- The rear bar of a parallelogram that keeps a walking toy's foot level. One works in each leg: 200,000 a year.
- Datum: the hip axis, and the side face of the gear case, measured outward.
- Hip: a peg stands out of the case, 7 mm thick at its end and 7.36 mm at the case. A bracket on its end leaves 16.5 mm of room along it.
- Ankle: 106 mm below the hip, a block with a 5.2 mm bore lies between 16.5 and 19.5 mm out. It turns on this link and must not come off.
- Both joints swing 7.5° each way, about 29 times a minute.
- With the toy on one foot in mid-stride and a child leaning on its head, the link takes about 37 N in compression. Just after the other foot lifts, with this one still 7 mm ahead, it takes about 53 N.
- Left and right legs are mirror images; one shape for both would save a tool.

Buckling and bending, not plain compression, size a bar this slim. In ABS, a strap 6.4 mm wide and 3 mm thick has I = 14 mm⁴ and would buckle at π² × 2,200 × 14/106² = 27 N with free ends. But the hip hub is 15.9 mm long on its peg and holds the upper end straight. That about doubles the figure, to 1.5 times the 37 N of mid-stride. With the foot further ahead the link takes more: toy and child weigh 55 N, 24 mm behind the front bar's ankle as the other foot lifts, and the bars are 25 mm apart, which gives 53 N.

A 3 mm strap does not bear that. The block loads the peg 3.3 mm outside such a strap's middle and so bends the strap from the start; with the buckling added, it reaches the 40 MPa at which ABS yields at about 44 N. So the strap is 4 mm thick, with the extra 1 mm on the side toward the case. The load then lies 3.8 mm outside its middle, but at 53 N it sees only about 15 MPa. This is to be tested with the foot ahead.

The hub's bore widens with the peg, from 7.2 mm at the bracket to 7.53 mm at the case, and the hub has 0.6 mm of end play between the two. At the ankle, a 5 mm peg stands out of the other face. It ends 0.2 mm beyond the block, so the collar of a screw keeps the block on without clamping it. A short post behind the peg gives that screw an 8.5 mm pilot.

The link is symmetrical about its long middle plane, so the same moulding, turned half round, fits the other leg. The mould parts on the flat outer face, with the hub in the core.

CAD program (FreeCAD, mm):

```python
"""Idler link, as it stands in the left leg. x runs outward from the toy's middle, with the case's side face at x = 14; the hip axis is at y = 0, z = 141."""

import math
import FreeCAD as App
import Part
from FreeCAD import Vector

DRAFT, PIN_DRAFT = 1, 0.6
PLAY = 0.2  # on the diameter of a moulded pivot
PILOT = 2.1
POST_D = 5.2
PIVOT_D = 5
LEG_X = 32
LINK_TOP = 141
LINK_FOOT = 35
LINK_X = (25.2, 30.2)
HUB_D = 11
HIP_PEG = 7
BLOCK_T = 3  # thickness of hip bracket and ankle block, whose middles lie at x = LEG_X
CASE_X = 14
STRAP_T = 4  # the ankle block loads the strap outside its middle, and 3 mm would yield


def strap(upper, lower, root, tip):
    """The web between two eyes (place, radius), bounded by their tangents and narrowing by the draft from root to tip."""
    (a, ra), (b, rb) = upper, lower
    lean = (ra - rb) / (a[1] - b[1])
    side = math.sqrt(1 - lean**2)
    wires = []
    for x in (root, tip):
        inset = abs(x - root) * math.tan(math.radians(DRAFT))
        r1, r2 = ra - inset, rb - inset
        z1, z2 = a[1] - r1 * lean, b[1] - r2 * lean
        wires.append(Part.makePolygon([
            Vector(x, a[0] - r1 * side, z1),
            Vector(x, b[0] - r2 * side, z2),
            Vector(x, b[0] + r2 * side, z2),
            Vector(x, a[0] + r1 * side, z1),
            Vector(x, a[0] - r1 * side, z1),
        ]))
    return Part.makeLoft(wires, True, True)


def peg(d, root, tip, at, draft=PIN_DRAFT, lead=0):
    """A round peg or core pin along x, d at its tip and thicker toward its root, with a lead-in chamfer."""
    length, way = abs(tip - root), math.copysign(1, tip - root)
    foot = d / 2 + length * math.tan(math.radians(draft))
    axis = Vector(way, 0, 0)
    solid = Part.makeCone(foot, d / 2, length - lead, Vector(root, *at), axis)
    if lead:
        solid = solid.fuse(Part.makeCone(d / 2, d / 2 - lead, lead, Vector(tip - way * lead, *at), axis))
    return solid


def socket(d, mouth, floor, at):
    """A cored hole, d at its mouth and narrower toward its floor."""
    return peg(d - 2 * abs(floor - mouth) * math.tan(math.radians(PIN_DRAFT)), mouth, floor, at)


def pilot(floor, meet, at):
    """The cored hole in a post, with a lead-in."""
    way = math.copysign(1, meet - floor)
    return socket(PILOT, meet, floor, at).fuse(peg(PILOT - 0.1, meet + way * 0.1, meet - way * 0.4, at, draft=40))


def link_hub(at):
    return peg(HUB_D - 0.4, LINK_X[1], CASE_X + 0.3, at)


def link_bore(at):
    return peg(HIP_PEG + PLAY, CASE_X, LINK_X[1], at)


def ankle_peg(at):
    return peg(PIVOT_D, LINK_X[1] - 1, LEG_X + BLOCK_T / 2 + 0.2, at, lead=0.3)


top, end = (0, LINK_TOP), (0, LINK_FOOT)
link = strap((top, 3.4), (end, 3.2), LINK_X[1], LINK_X[1] - STRAP_T)
link = link.multiFuse([
    link_hub(top),
    ankle_peg(end),
    peg(8, LINK_X[1], LINK_X[1] - STRAP_T, end),
    peg(POST_D, LINK_X[1] - 1, LINK_X[0], end),
]).removeSplitter()
link = link.cut(link_bore(top)).cut(pilot(LINK_X[0], LEG_X + BLOCK_T / 2 + 0.2, end))

result = link.removeSplitter()
Part.show(result)
```
